A robot draws totes out of racks between two arms. Once the arms are alongside, a finger at each tip has to swing in behind the tote and pull.

- It sits on a 6 mm steel pin that points along the arm. An M3 set screw, in the middle of the finger's thickness, enters a hole in the pin. With the finger folded, that hole faces level, away from the tote.
- 8 mm of the pin's length is free for it.
- Folded, it points straight up and must stay within 10 mm of the pin's axis sideways. It swings 110 degrees from there.
- The tote's side is 16 mm inward of the pin's axis, or 20 when the tote stands off-centre. The finger should overlap it by at least 25 mm.
- Pull: up to 120 N, all on one finger if the other misses.
- Wiped with alcohol; it touches totes all day. 200 a year.

Length follows from the overlap. At 110 degrees the finger hangs 20 degrees below level, so 50 mm from the axis reaches 47 inward and covers 27 mm even of a tote that stands off-centre.

It is laser-cut from 8 mm stainless 304, which stands the alcohol bare; a coating would chip where it meets the totes. The blade is 10 mm wide with a round end, and widens to a 16 mm eye at the pin, inside the 10 mm allowed each side.

The worst section is through the eye, where 10 mm of width is left beside the hole: 120 × 50 / (10 × 8² / 6) gives 56 N/mm². The M3 thread crosses half of that width, but at mid-thickness, where it costs little: 58 N/mm², a modest load for 304.

The bore is reamed to 6 mm for a close fit on the pin. An M3 thread runs in from the eye's edge at mid-thickness for the locking screw.

The model, in FreeCAD:

```python
"""Finger, drawn lying flat: z is the pin's axis. When it is folded, x points up and y away from the tote."""

import math

import FreeCAD as App
import Part
from FreeCAD import Vector

Y = Vector(0, 1, 0)
Z = Vector(0, 0, 1)

FINGER_LENGTH = 50
FINGER_T = 8
FINGER_PIN_D = 6

knuckle_r = 8
bar_r = 5  # half the bar's width, and its round tip
tip_x = FINGER_LENGTH - bar_r
neck_x = math.sqrt(knuckle_r**2 - bar_r**2)  # where the bar meets the knuckle

a = Vector(neck_x, -bar_r, 0)
b = Vector(tip_x, -bar_r, 0)
c = Vector(tip_x, bar_r, 0)
d = Vector(neck_x, bar_r, 0)
outline = Part.Wire([
    Part.LineSegment(a, b).toShape(),
    Part.Arc(b, Vector(FINGER_LENGTH, 0, 0), c).toShape(),
    Part.LineSegment(c, d).toShape(),
    Part.Arc(d, Vector(-knuckle_r, 0, 0), a).toShape(),
])
finger = Part.Face(outline).extrude(Z * FINGER_T)

pin_hole = Part.makeCylinder(FINGER_PIN_D / 2, FINGER_T + 2, Vector(0, 0, -1), Z)
finger = finger.cut(pin_hole)

# from the pin hole out through the knuckle's +y side
cross_hole = Part.makeCylinder(3 / 2, knuckle_r + 2, Vector(0, 0, FINGER_T / 2), Y)
result = finger.cut(cross_hole)
Part.show(result)
```
